A sputter gun tilts on a welded bellows, with air inside and vacuum of 1e-7 mbar outside. Each end of the bellows needs a fitting, and one design should serve both: 400 a year. Distances run from the bellows' end.

- Bellows: 38 mm outside, 20 mm inside, 0.13 mm stainless diaphragms, welded on.
- Front end: the head's base has a 25.1 mm recess from 18.5 mm, with a 1.5 mm weld chamfer at its mouth and its floor at 21 mm, then a 22.1 mm bore 2 mm long. A hinge block with a 25 mm bore clamps the fitting from 6 to 18 mm, relieved for the weld over its last 1.5 mm.
- Rear end: a 19.05 mm tube with a 1.5 mm wall starts at 11 mm. The hinge block sits from 11 to 23 mm, relieved for a weld over its last 1.5 mm.
- Base and tube are 304L, and their joints must be leak-tight for good.
- Two 6 mm hoses pass through, reaching 7.2 mm from the axis, and bend with the tilt. So does the cathode lead, at 1000 V, which reaches 5.85 mm over its insulation. At the front end an 18.8 mm plastic clip holds hoses and lead from 11.5 to 16.5 mm.
- Worst load: 100 N sideways, 145 mm ahead of the tube's joint.

Three different welds meet in this part, and they set the shape of its ends. It is turned from 304L, which welds well to the bellows, base and tube.

- **Bellows:** a rim 0.3 mm thick, with a relief 0.6 mm wide and 1 mm deep behind it. A solid 2 mm flange would draw the heat away from a 0.13 mm diaphragm.
- **Tube:** a 19.1 mm socket, 12 mm deep, ends at a shoulder that stops the tube. The lip at its mouth is 1.45 mm thick, close to the tube's 1.5 mm, so the lip's edge and the tube's wall melt at about the same heat.
- **Base:** the same lip is 22 mm outside and enters the base's bore, while the 25 mm neck lands in its recess. The weld runs round the neck at the recess's mouth, on the vacuum side, so the gap behind it opens to the air.

The lip thus serves both ends, and one part does for two. The neck is 19 mm long and gives either hinge block a 25 mm seat.

At the rear the hand load puts 100 × 145 mm / 451 mm³ = 32 MPa in the lip. The 17 mm bore clears the straight hoses by 1.3 mm and the lead by 2.65 mm, with a 1 mm chamfer where they start to bend. At the front, where no tube enters, the socket takes the clip with 0.15 mm to spare all round.

The part in FreeCAD (millimetres):

```python
"""End ring."""

import FreeCAD as App
import Part
from FreeCAD import Vector

EDGE = 0.4
BELLOWS_D = 38
RING_T, NECK_D, NECK_L = 2, 25, 19
LIP_D = 22
LIP_L = 2
RING_BORE = 17
RING_SOCKET = 12
EDGE_LIP, LIP_RELIEF, LIP_ROOT = 0.3, 0.6, 36  # a thin rim to weld the last diaphragm to
SHAFT_FIT = 19.1


def disc(d, z0, z1):
    return Part.makeCylinder(d / 2, z1 - z0, Vector(0, 0, z0))


def bevel(part, size, *rims):
    """Chamfers the circular edges given as (diameter, z)."""
    circles = [e for e in part.Edges if isinstance(e.Curve, Part.Circle)]
    return part.makeChamfer(size, [e for e in circles for d, z in rims if abs(e.Curve.Radius - d / 2) + (e.Curve.Center - Vector(0, 0, z)).Length < 1e-4])


def make_ring(outer, inner, z0, z1):
    return disc(outer, z0, z1).cut(disc(inner, z0, z1))


top = RING_T + NECK_L + LIP_L
p = disc(BELLOWS_D, 0, RING_T)
p = p.fuse(disc(NECK_D, RING_T, top - LIP_L))
p = p.fuse(disc(LIP_D, top - LIP_L, top))  # weld lip
p = p.cut(disc(RING_BORE, 0, top))
p = p.cut(disc(SHAFT_FIT, top - RING_SOCKET, top))
p = p.cut(make_ring(BELLOWS_D, LIP_ROOT, EDGE_LIP, EDGE_LIP + LIP_RELIEF))
p = p.removeSplitter()
p = bevel(p, 1, (RING_BORE, 0))
p = bevel(p, EDGE, (BELLOWS_D, RING_T))

result = p
Part.show(result)
```
